- Two of these, side by side, form the lever by which a push rod swings the finger block of a prosthetic hand.
- Datum: the block's axle, Ø5, ground.
- Push rod's pin: Ø3.98, 12 mm behind the axle and 7° above the rearward line.
- Tie rod through the fingers: Ø4, 11.5 mm ahead of the axle and 14° below the forward line. Axle and tie rod together pass the torque on.
- Room: at least 2.7 mm in thickness for each, between a fixed bearing lug and the next piece. Round the axle, the block is 15 mm high.
- Load: when the hand's release slips, the rod pushes with 800 N, nearly square to the lever. The worse-placed cheek takes 415 N.
- Swings about 35°. Sweat reaches it.
- 600 a year.

The three holes lie almost in a line, with the axle in the middle, so each cheek is a small beam. At the axle it bends with 415 N × 11.9 mm = 4.9 N m.

At 2.5 mm thick and 11 mm high, less the 5 mm hole, the section modulus is 46 mm³ and the stress 108 MPa. Soft 304 yields at about 210, and it stands sweat without a coating. The pin bears on its hole with 415 ÷ (4 × 2.5) = 42 MPa. The worse-placed cheek loads the tie rod with 4.9 N m ÷ 11.5 mm = 430 N, and the two together with 800 N × 11.9 mm ÷ 11.5 mm = 830 N.

The outline is three circles of 8.4, 11 and 9 mm joined by tangents, so there is no notch between the eyes.

A flat shape suits laser cutting, but a cut hole is too rough and tapered for a pin. The laser only makes pilots. All three holes are then drilled and reamed in one jig, so that both cheeks match: 4.0 for the rod's pin, 5.03 for the axle and 4.1 for the tie rod.

The part in CadQuery (millimetres):

```python
"""Lever cheek. X runs forwards and Y up; the block's axle lies at (48, 18.5), not at the origin."""

import math
import cadquery as cq

KNUCKLE = (48, 18.5)
KNUCKLE_LENGTH = 11.5
KNUCKLE_SLOPE = -14
AXLE_D = 5
TIE_HOLE = 4.1
STRIP_EYE_D = 11
THUMB = (24, -14.5)  # its axle
LEVER, THUMB_LEVER_ANGLE, LEVER_EYE_D = 12, 17, 8.4
ROD_LENGTH = 31
ROD_PIN_D = 4
CHEEK_T = 2.5
CHEEK_TIE_D = 9


def polar(centre, radius, angle):
    return centre[0] + radius * math.cos(math.radians(angle)), centre[1] + radius * math.sin(math.radians(angle))


TIE = polar(KNUCKLE, KNUCKLE_LENGTH, KNUCKLE_SLOPE)


def meeting(a, ra, b, rb):
    """The point ra from a and rb from b, to the left of the line from a to b."""
    span = math.dist(a, b)
    turn = math.degrees(math.acos((ra * ra + span * span - rb * rb) / (2 * ra * span)))
    return polar(a, ra, math.degrees(math.atan2(b[1] - a[1], b[0] - a[0])) + turn)


THUMB_PIN = polar(THUMB, LEVER, THUMB_LEVER_ANGLE)
FINGER_PIN = meeting(THUMB_PIN, ROD_LENGTH, KNUCKLE, LEVER)


def tangent_angles(a, ra, b, rb):
    """The directions from the eyes' centres to the right and left tangents from a to b."""
    slope = math.degrees(math.atan2(b[1] - a[1], b[0] - a[0]))
    spread = math.degrees(math.acos((ra - rb) / math.dist(a, b)))
    return slope - spread, slope + spread


def lever_outline():
    """A cheek of the knuckle's lever in the side view, round rod pin, axle and tie rod."""
    rod_r, axle_r, tie_r = LEVER_EYE_D / 2, STRIP_EYE_D / 2, CHEEK_TIE_D / 2
    low1, high1 = tangent_angles(FINGER_PIN, rod_r, KNUCKLE, axle_r)
    low2, high2 = tangent_angles(KNUCKLE, axle_r, TIE, tie_r)
    return (
        cq.Workplane("XY")
        .moveTo(*polar(FINGER_PIN, rod_r, low1))
        .lineTo(*polar(KNUCKLE, axle_r, low1))
        .threePointArc(polar(KNUCKLE, axle_r, (low1 + low2) / 2), polar(KNUCKLE, axle_r, low2))
        .lineTo(*polar(TIE, tie_r, low2))
        .threePointArc(polar(TIE, tie_r, (low2 + high2) / 2), polar(TIE, tie_r, high2))
        .lineTo(*polar(KNUCKLE, axle_r, high2))
        .threePointArc(polar(KNUCKLE, axle_r, (high1 + high2) / 2), polar(KNUCKLE, axle_r, high1))
        .lineTo(*polar(FINGER_PIN, rod_r, high1))
        .threePointArc(polar(FINGER_PIN, rod_r, (low1 + high1) / 2 + 180), polar(FINGER_PIN, rod_r, low1))
        .close()
    )


LEVER_HOLES = [(FINGER_PIN, ROD_PIN_D), (KNUCKLE, AXLE_D + 0.03), (TIE, TIE_HOLE)]

cheek = lever_outline()
for at, d in LEVER_HOLES:
    cheek = cheek.moveTo(*at).circle(d / 2)

result = cheek.extrude(CHEEK_T)
```
